- The last piece of a welding robot: tools are bolted to it.
- Tool face: ISO 9409-1-40-4-M6, so four M6 on a 40 mm circle, a 6 mm dowel hole on the same circle, a 25 mm recess and a 50 mm outer pilot. It stands 115 mm from the wrist's centre.
- Behind it, at 88 mm: a reducer's output face, 48 mm across, with a 12 mm centring bore 3 mm deep, eight M3 threads on a 40 mm circle starting 22.5° from the dowel, and a 5 mm pin hole 17 mm from the centre, 90° from the dowel. Its pin is a hardened diamond pin, pressed into this piece, with a section of 11.9 mm² where it enters the reducer.
- A fixed ring of 51 mm bore surrounds it from 86 to 100 mm. A gauge pin points inward there, in line with the 5 mm pin, and must find a zero position.
- Peak loads: 39 Nm about the axis, 51 Nm across it.
- Spatter; tools are changed often.
- 400 a year.

Both faces use a 40 mm circle, so the holes have to share it. The eight M3 screws sit 22.5° from the tool threads and the dowel. Their heads are sunk in 6 mm counterbores, 8 mm deep, which leaves about 1.8 mm between neighbouring holes and keeps the tool face clear.

Tools are changed often, and M6 threads in aluminium would wear, so the flange is 42CrMo4, blackened. It is turned to 50 mm and 27 mm long, with a 12 mm spigot behind that centres it on the reducer. The tool recess, threads and dowel hole are made in one set-up on the mill, so they are true to each other.

Across the axis, 51 Nm pulls 2 × 51 / (8 × 0.02) = 640 N on the worst screw. If friction failed, the 5 mm pin would carry the 39 Nm alone, at 2.3 kN and, on the 11.9 mm² of its diamond section, 193 MPa. Hardened steel bears that.

A V-notch 0.8 mm deep runs along the rim for the gauge pin. It runs the full length, so the pin's height doesn't matter.

The model, in FreeCAD:

```python
"""Tool flange. z = 0 is its face on the reducer, 88 mm from the wrist's centre; z points to the tool, and x to the dowel."""

import math

import FreeCAD as App
import Part
from FreeCAD import Vector

HAND_L = 115
LEAD_IN = 0.5
PITCH = {3: 0.5, 4: 0.7, 5: 0.8, 6: 1, 8: 1.25, 10: 1.5, 12: 1.75, 16: 2, 20: 2.5}
CLEAR = {3: 3.4, 4: 4.5, 5: 5.5, 6: 6.6, 8: 9, 10: 11, 12: 13.5, 20: 22}
MIDDLE = [(0, 0)]
NOTCH_DEEP = 0.8


def polar(r, angle, about=(0, 0)):
    return (about[0] + r * math.cos(math.radians(angle)), about[1] + r * math.sin(math.radians(angle)))


def ring(d, count, start=0, about=(0, 0)):
    return [polar(d / 2, start + 360 * k / count, about) for k in range(count)]


def tap_drill(d):
    return round(d - PITCH[d] + 0.01, 1)


FLAT_UNIT_Z = (10, 24, 26)
FLANGE_SCREWS = ring(40, 8, 22.5)
FLANGE_PIN = [(0, 17)]
OUTPUT_PIN = (5, 10)
NOSE_X = 62
TOOL_D, TOOL_RECESS, TOOL_SCREWS, TOOL_PIN = 50, 25, ring(40, 4, 45), [(20, 0)]  # ISO 9409-1-40-4-M6
FLANGE_L = HAND_L - NOSE_X - FLAT_UNIT_Z[2]
FLANGE_SPIGOT = 12


def outline(points):
    """A closed face through 3D points."""
    return Part.Face(Part.makePolygon(points + points[:1]))


def turned(profile):
    """Revolves (radius, height) points about z."""
    face = outline([Vector(r, 0, z) for r, z in profile])
    return face.revolve(Vector(0, 0, 0), Vector(0, 0, 1), 360)


def fit(d, floor, top):
    """Fine bore with a lead-in."""
    return turned([(0, floor), (d / 2, floor), (d / 2, top - LEAD_IN), (d / 2 + LEAD_IN + 0.1, top + 0.1), (0, top + 0.1)])


def seat(d, floor, top):
    """Round pocket."""
    return Part.makeCylinder(d / 2, top + 0.5 - floor, Vector(0, 0, floor))


def drilled(d, top, depth):
    r, end = d / 2, top - depth
    return turned([(0, top + 0.3), (r, top + 0.3), (r, end), (0, end - r * math.tan(math.radians(31)))])


def stepped(d, top, depth, core, deep):
    """A hole of diameter d to its depth, and the drill's core of radius core below it, down to deep."""
    r, end = d / 2, top - depth
    return turned([(0, top + 0.3), (r, top + 0.3), (r, end), (core, end), (core, deep),
                   (0, deep - core * math.tan(math.radians(31)))])


def reamed(d, top, depth):
    return stepped(d, top, depth, d / 2 - 0.1, top - depth - 2)


def tapped(d, top, depth):
    return stepped(d, top, depth, tap_drill(d) / 2, top - depth - 2 * PITCH[d])


def notch(top, z0, z1):
    """The V that a gauge pin drops into, along z on the +y side."""
    section = [Vector(0, top - NOTCH_DEEP, z0),
               Vector(NOTCH_DEEP + 0.2, top + 0.2, z0),
               Vector(-NOTCH_DEEP - 0.2, top + 0.2, z0)]
    return outline(section).extrude(Vector(0, 0, z1 - z0))


flange = turned([
    (0, -2.5),
    (FLANGE_SPIGOT / 2 - LEAD_IN, -2.5),
    (FLANGE_SPIGOT / 2, -2.5 + LEAD_IN),
    (FLANGE_SPIGOT / 2, 0),
    (TOOL_D / 2, 0),
    (TOOL_D / 2, FLANGE_L - LEAD_IN),
    (TOOL_D / 2 - LEAD_IN, FLANGE_L),
    (0, FLANGE_L),
])

# tool face
tool_face = [
    (MIDDLE, fit(TOOL_RECESS, FLANGE_L - 6, FLANGE_L)),  # tool pilot
    (FLANGE_SCREWS, seat(6, FLANGE_L - 8, FLANGE_L)),  # counterbores
    (FLANGE_SCREWS, drilled(CLEAR[3], FLANGE_L - 8, FLANGE_L - 7.5)),  # output screws
    (TOOL_SCREWS, tapped(6, FLANGE_L, 12)),  # tool screws
    (TOOL_PIN, reamed(6, FLANGE_L, 7)),  # dowel
    (FLANGE_PIN, reamed(OUTPUT_PIN[0], FLANGE_L, FLANGE_L + 1)),  # output pin
]
for places, room in tool_face:
    for x, y in places:
        flange = flange.cut(room.translated(Vector(x, y, 0)))

# rim: reference notch
flange = flange.cut(notch(TOOL_D / 2, -2, FLANGE_L + 2))

result = flange
Part.show(result)
```
